A robot's connector box needs a seal against dust and oil mist where its cast rim bolts to a flat steel plate. Measured from the plate's centre, the plate is 410 x 196 mm with corners of radius 22, the rim is 448 x 200 outside, and the opening in the rim is about 372 x 148 with corners of radius 24. Four M6 screws pass at (±190, ±84), each through a steel spacer 12 mm across and 1.6 thick that sets the closed gap. The joint is opened only for service; 300 are needed a year.

The spacers set a gap of 1.6 mm, so a 2 mm sheet would have to be squeezed by 0.4 mm, or 20%. The screws cannot do that to solid rubber, which has to flow sideways out of a wide, thin land. With a shape factor of 19 / (2 x 2) = 4.75 and faces that grip, rubber of 60 Shore A has a compression modulus of about 80 MPa. A squeeze of 20% then takes 16 MPa, or about 400 kN over 24,900 mm², and four M6 screws give some 60 kN even in class 12.9. Such a gasket would hold the rim off its spacers and could leak between the screws.

The sheet is therefore soft closed-cell NBR sponge, 3 mm thick. That is squeezed by 1.4 mm, or 47%, at about 0.15 MPa, which is under 4 kN in all, or 1 kN a screw. It follows a milled rim, and the spacers stop the screws from crushing it. NBR stands the oil mist.

The outline follows the plate and the window follows the opening, which leaves a land 19 mm wide at the ends and 24 along the sides. The four holes are 12.5 mm, so the rubber surrounds the spacers and is not trapped under them. Each hole keeps about 5 mm of rubber to the outer corner and 14 to the window, so the seal runs unbroken inside the screws.

The part is flat with one thickness, so a steel-rule die cuts it from sheet in one stroke. A moulded seal would need a tool and a groove in the rim.

The model, in build123d:

```python
"""Box gasket."""

import math
from build123d import *

def grid(across, up, x=0.0, y=0.0):
    return [(x + i * across / 2, y + j * up / 2) for i in (-1, 1) for j in (-1, 1)]


def facing(way, x=0.0, y=0.0, z=0.0):
    """The plane through a point that looks along an axis. Its own x is the piece's x (y, if it looks along x)."""
    normal = [(1 if way[0] == "+" else -1) * (way[1] == axis) for axis in "XYZ"]
    return Plane((x, y, z), x_dir=(0, 1, 0) if way[1] == "X" else (1, 0, 0), z_dir=normal)


BOX_PLATE, BOX_CORNER, GASKET_T, SPACER = (410, 196, 15), 22, 3, (6.4, 12, 1.6)  # the spacers limit the squeeze of the gasket, a soft closed-cell sponge
GASKET_WINDOW = (372, 148, 24)
BOX_HOLES = grid(380, 168)


def outline(circles, inset=0.0):
    """The face inside a band laid anticlockwise round circles (x, y, radius); a negative radius is a hollow bend."""
    circles = [(Vector(x, y), r - inset) for x, y, r in circles]
    runs = []
    for (a, ra), (b, rb) in zip(circles, circles[1:] + circles[:1]):
        out = (b - a).normalized().rotate(Axis.Z, -math.degrees(math.acos((ra - rb) / (b - a).length)))
        runs.append((a + out * ra, b + out * rb, out))
    edges = []
    for (_, start, out), (end, on, _) in zip(runs[-1:] + runs[:-1], runs):
        edges += [Edge.make_tangent_arc(start, out.rotate(Axis.Z, 90), end), Edge.make_line(end, on)]
    return Face(Wire(edges))


def oblong(width, height, radius, x=0.0, y=0.0):
    return [(x + i * (width / 2 - radius), y + j * (height / 2 - radius), radius) for i, j in ((1, -1), (1, 1), (-1, 1), (-1, -1))]


def rod(plane, d, low, high):
    return Solid.make_cylinder(d / 2, high - low, plane.offset(low))


def pierced(plane, points, d, depth=20.0):
    """Round holes, cut down from the plane."""
    add([rod(plane.shift_origin(plane.from_local_coords(p)), d, -depth, 0) for p in points], mode=Mode.SUBTRACT)


def plate(circles, t):
    """Starts a flat piece on z = 0, and gives its upper face."""
    extrude(outline(circles), t, dir=(0, 0, 1))
    return facing("+Z", z=t)


with BuildPart() as piece:
    top = plate(oblong(*BOX_PLATE[:2], BOX_CORNER), GASKET_T)
    extrude(outline(oblong(*GASKET_WINDOW)), GASKET_T, dir=(0, 0, 1), mode=Mode.SUBTRACT)
    pierced(top, BOX_HOLES, SPACER[1] + 0.5)

result = piece.part
```
